Low-voltage units in a robot's rear corner need a carrier on three M6 posts. Datum is the inner rear post; x outward, y forward, in mm. Posts: (0, 0), (0, 56), (86, 51).

It carries, screwed from above:
- a converter, M4 at (38, 1) and (38, 97);
- a terminal box, M4 at (166, 16) and (166, 98);
- a circuit board on spacers, M3 at x 83 and 141, y 2 and 96.

Together they weigh about 0.5 kg. The M4 screws are 8 long and pass through 3 mm ears. Nobody can reach underneath.

A 10 mm hexagon post stands at (−19, 94). A motor driver begins at y 108. The cover's inside passes through (158, −25) and (183, −8). Dry hall, shocks from floor joints, 300 a year.

Half a kilogram on three posts asks little strength. What settles the thickness is that nobody can hold a nut underneath, so the plate must hold the threads itself. At 4.76 mm an M4 thread has nearly seven turns, and an M3 over nine. The M4 screws reach 5 mm past their ears and use the full depth.

A flat 5052 plate, laser-cut and tapped, is enough; it needs no bends and no coating indoors. Three 6.6 mm holes match the posts' M6 threads.

The plate is 194 × 115 mm. Its inner edge at x −11 clears the hexagon post by about 2 mm, and its front edge at y 105 stays 3 mm short of the motor driver. A square outer rear corner would touch the cover, so it is cut off from (158, −10) to (183, 6). The corners have 5 mm radii, which spares hands and cables.

CAD program (build123d, mm):

```python
"""Signal tray, for the left rear corner. The origin is the robot's middle: the inner rear post stands at (-150, -348), outward is -x and forward +y. The underside is at z = 0."""

from build123d import *

def four(dx, dy, at=(0, 0)):
    """The corners of a dx by dy pattern."""
    return [(at[0] + i * dx / 2, at[1] + j * dy / 2) for j in (-1, 1) for i in (1, -1)]


def pair(x, y=0):
    return [(x, y), (-x, y)]


def shifted(points, *places):
    return [(x + u, y + v) for u, v in places for x, y in points]


METRIC = {3: (0.5, 3.4, 5.5, 2.5, 5.5), 4: (0.7, 4.5, 7, 3, 7), 5: (0.8, 5.5, 8.5, 4, 8), 6: (1, 6.6, 10, 5, 10), 8: (1.25, 9, 13, 6, 13), 10: (1.5, 11, 16, 8, 16)}
PITCH, CLEAR = ({d: row[k] for d, row in METRIC.items()} for k in (0, 1))
CHEEK_APEX = 474
CHEEK_R = 560
END_Y = CHEEK_R - CHEEK_APEX
RAIL_R = 544
BUMPER_DEPTH = 32
FRONT_BUMPER_DEPTH = 60
LENGTH = 2 * (RAIL_R - END_Y) + BUMPER_DEPTH + FRONT_BUMPER_DEPTH
CASTER_X = 210
CASTER_Y = 320
REAR_POSTS = [(-60, -28), (-60, 28), (26, 23)]
REAR_TRAY = [(139, -358), (308, -358), (333, -342), (333, -243), (139, -243)]
RAIL_HOLES = [(0, -48), (0, 48)]
BOX_EARS = pair(41)
REAR_BOX_AT = (-316, -291)
CONVERTER_AT = (-188, -299)
PANEL_BOARD = (68, 104)
PANEL_BOARD_AT = (-262, -299)
PANEL_BOARD_HOLES = four(PANEL_BOARD[0] - 10, PANEL_BOARD[1] - 10)
TRAY_T = 4.76
TURNED_EARS = [p[::-1] for p in BOX_EARS]
SIGNAL_TRAY_TAPS = {4: shifted(RAIL_HOLES, CONVERTER_AT) + shifted(TURNED_EARS, REAR_BOX_AT), 3: shifted(PANEL_BOARD_HOLES, PANEL_BOARD_AT)}
DOWN = (Align.CENTER, Align.CENTER, Align.MAX)


def outline(points, plane=Plane.XY, corner=fillet):
    """A polygon of (x, y) or (x, y, size of its corner)."""
    flat = [p[:2] for p in points]
    turn = sum(a[0] * b[1] - a[1] * b[0] for a, b in zip(flat, flat[1:] + flat[:1]))
    with BuildSketch(plane) as s:
        Polygon(*(flat if turn > 0 else flat[::-1]), align=None)
        for x, y, size in (p for p in points if len(p) == 3):
            corner(s.vertices().sort_by_distance((x, y, 0))[0], size)
    return s.sketch


def holes(points, d, plane=Plane.XY, depth=None):
    """Holes square to the plane: right through, or so deep under it."""
    with Locations([plane * Pos(*p) for p in points]):
        Cylinder(d / 2, depth or 2 * LENGTH, align=DOWN if depth else Align.CENTER, mode=Mode.SUBTRACT)


def tapped(table):
    for d, points in table.items():
        holes(points, d)


def rear_posts(side):
    return [(side * (CASTER_X + x), y - CASTER_Y) for x, y in REAR_POSTS]


side = -1
taps = SIGNAL_TRAY_TAPS

with BuildPart() as p:
    extrude(outline([(side * x, y, 5) for x, y in REAR_TRAY]), TRAY_T)
    holes(rear_posts(side), CLEAR[6])
    tapped(taps)

result = p.part
```
